Spray nozzles hang below a drone's motors on a short silicone sleeve, which lets them give when they hit the crop. Design the piece that joins this sleeve to the motor mount.

The mount offers a flat downward face with two M3 threads, 17 mm either side of the centre. The sleeve is 22 mm inside and 28 mm outside. Its top edge sits 12 mm below that face, and a 7 mm wide hose clamp goes round it, centred 6.5 mm further down. The hanger's own rigid stem enters the sleeve from below and reaches up to 33 mm below the face.

A 6 mm hose passes down the middle and must not be pinched or cut. The hanger weighs about 0.2 kg and shakes with the motor. Pesticide runs over everything. 8,000 a year.

This is a flange with a hollow spigot, moulded in glass-filled nylon, which the spray does not corrode.

The flange is 46 mm across and 3.5 mm thick, with two 3.4 mm holes at ±17 mm. The neck below it is held to about 27 mm, so the M3 screw heads pass beside it with just under 1 mm to spare.

At 12 mm down, the neck steps in to the spigot. That step is the stop for the sleeve's top edge. The spigot is 22.6 mm across at the step and 22.3 mm near its end, slightly over the sleeve's bore, so the silicone is stretched before the clamp goes on. It is 13 mm long. That backs the clamp over its whole width and leaves 8 mm free above the hanger's stem, where the sleeve can bend.

The bore tapers from 21 to 17 mm. It gives the hose ample room and lets the core pin draw out upward.

The part in CadQuery (millimetres):

```python
"""Hanger adapter. z points up from the axis of the drone's arm; the mount's face is at z = -38."""

import cadquery as cq

CLEAR = {3: 3.4, 4: 4.5, 5: 5.5, 6: 6.6}  # clearance holes
KEEL = -38
ADAPTER_D, ADAPTER_T, ADAPTER_BOLT, ADAPTER_END = 46, 3.5, 17, -63
FLEX_Z = (-50, -84)
STEM_D = 22
HANGER_WALL = 2.5

under, r = KEEL - ADAPTER_T, STEM_D / 2
adapter = (
    cq.Workplane("XZ")
    .polyline([
        (ADAPTER_D / 2, KEEL), (ADAPTER_D / 2 - 0.1, under), (r + 2.4, under), (r + 2, FLEX_Z[0]),
        (r + 0.3, FLEX_Z[0]), (r + 0.15, ADAPTER_END + 1), (r - 0.6, ADAPTER_END),
        (r - HANGER_WALL, ADAPTER_END), (r - 0.5, KEEL),
    ])
    .close()
    .revolve(360, (0, 0, 0), (0, 1, 0))
    .faces(">Z")
    .workplane(origin=(0, 0, KEEL))
    .pushPoints([(0, ADAPTER_BOLT), (0, -ADAPTER_BOLT)])
    .hole(CLEAR[3])
)

result = adapter
```
